Design the shield between a motor cable and a turning tyre on a small driven, steered wheel.

The cable comes down a hollow pin of 22 mm bore on the steering axis, then lies in a 12 mm wide slot in a steel fork plate. The slot runs from the axis to the plate's edge at x 55. Round the axis the plate has a 50 mm hole, into which the pin opens. Datum: the steering axis and the plate's underside.

- Close the slot and the pin's mouth from below.
- Six M8 cap screws come up from below on a 36 mm radius, the first at 30° from x, and hold the plate to the parts above.
- The plate is 120 mm wide. At x -49 it begins to bend downward, with a 26 mm inside radius.
- The tyre's crown runs 14 mm below the plate.
- Water, grit and thrown stones.
- 150 a year.

There are 14 mm between plate and tyre, and the screw heads already take 8 of them, so the shield must be thin. I use 1.5 mm stainless sheet. It leaves 12.5 mm to the tyre, and about 4.5 mm or more under the heads. Grit from the tyre would soon wear a coat off; bare 304 does not need one.

It is a flat laser-cut blank, tumbled to take off the burr, since the cable lies against it. Six 9 mm holes let the existing screws clamp it, so it needs no fixings of its own.

The blank runs from x -44 to 55. The rear end stops 5 mm short of the fork's bend, so that it lies flat; the front end covers the slot to its mouth. At 92 mm wide it keeps 5.5 mm of metal outside the outermost holes. The corners are rounded to 25 mm.

CAD program (FreeCAD, mm):

```python
"""Cable guard. z = 0 is its own underside; its top, at z = 1.5, lies against the fork plate's underside."""

import math
import FreeCAD as App
import Part
from FreeCAD import Vector

CLEAR = {3: 3.4, 4: 4.5, 5: 5.5, 6: 6.6, 8: 9}  # clearance holes for metric screws


def polar(radius, *angles):
    return [Vector(radius * math.cos(math.radians(a)), radius * math.sin(math.radians(a)), 0) for a in angles]


def holes(diameter, points, depth):
    return [Part.makeCylinder(diameter / 2, depth + 2, p - Vector(0, 0, 1)) for p in points]


CABLE_GUARD = 1.5
FORK_TIP = 55
FORK_SCREWS = polar(36, *range(30, 360, 60))

guard = Part.makeBox(FORK_TIP + 44, 92, CABLE_GUARD, Vector(-44, -46, 0))
corners = [e for e in guard.Edges if abs(e.CenterOfMass.z - CABLE_GUARD / 2) < 1e-6]
guard = guard.makeFillet(25, corners)
guard = guard.cut(holes(CLEAR[8], FORK_SCREWS, CABLE_GUARD))

result = guard
Part.show(result)
```
